Needed 600 times a year, this part keeps a pair of angular contact bearings in the housing at the driven end of a ball screw. The pair is 28 mm across and stands 0.6 mm out of its seat. Only the outer rings may be touched, from 23 mm diameter outwards; the inner rings, 17.1 mm across, and the 16 mm screw turn inside. The housing's face is 46 mm wide, centred on the screw, with four M4 threads on a 31 mm square. Peak thrust is 2,150 N and can pull the bearings towards the plate. A moving nut, with its screw heads, comes within about 7 mm of the bearings' face before its buffers yield, and nothing may project into that room.

The plate has to press on the rings and bridge a 0.6 mm gap to its screws, so it works in bending. I take steel S355, 4 mm thick, which leaves 3 mm to the nut. A flat outline with one hole suits laser cutting; then the screw holes are drilled and countersunk and the plate is blackened.

It is 44 mm square with 4 mm corners, just inside the housing's face. The 23 mm hole bears on the outer rings and clears the inner ones by about 3 mm all round.

The screws are countersunk, because cap heads would stand 4 mm higher and hit the nut. Tightened to 1 N m, each pulls about 1 / (0.2 x 0.004) = 1,250 N. Four give 5,000 N, more than twice the peak thrust. They are tightened crosswise, so that the plate stays parallel over its gap and no shim is needed.

CAD program (OpenSCAD, mm):

```openscad
// Bearing retainer.

$fn = 96;

SHOULDER_D = 23;  // the plate's hole, whose rim presses on the outer rings
RETAINER_W = 44;
RETAINER_T = 4;
RETAINER_R = 4;
RETAINER_PITCH = 31;
CLEAR = 4.5;  // M4, ISO 273 medium
COUNTERSINK = 9;  // M4, ISO 10642
BOTH = [-1, 1];
eps = 0.01;

module rounded_square(width, radius) {
    offset(r = radius)
        square(width - 2 * radius, center = true);
}

// A through hole with a 90 degree countersink, down from z = 0
module countersunk_hole(depth) {
    translate([0, 0, -depth - eps])
        cylinder(h = depth + 2 * eps, d = CLEAR);
    translate([0, 0, -COUNTERSINK / 2])
        cylinder(h = COUNTERSINK / 2 + eps, r1 = 0, r2 = COUNTERSINK / 2 + eps);
}

module retainer_holes() {
    for (a = BOTH, b = BOTH)
        translate([a * RETAINER_PITCH / 2, b * RETAINER_PITCH / 2, RETAINER_T])
            countersunk_hole(RETAINER_T);
}

difference() {
    linear_extrude(height = RETAINER_T)
        difference() {
            rounded_square(RETAINER_W, RETAINER_R);
            circle(d = SHOULDER_D);
        }
    retainer_holes();
}
```
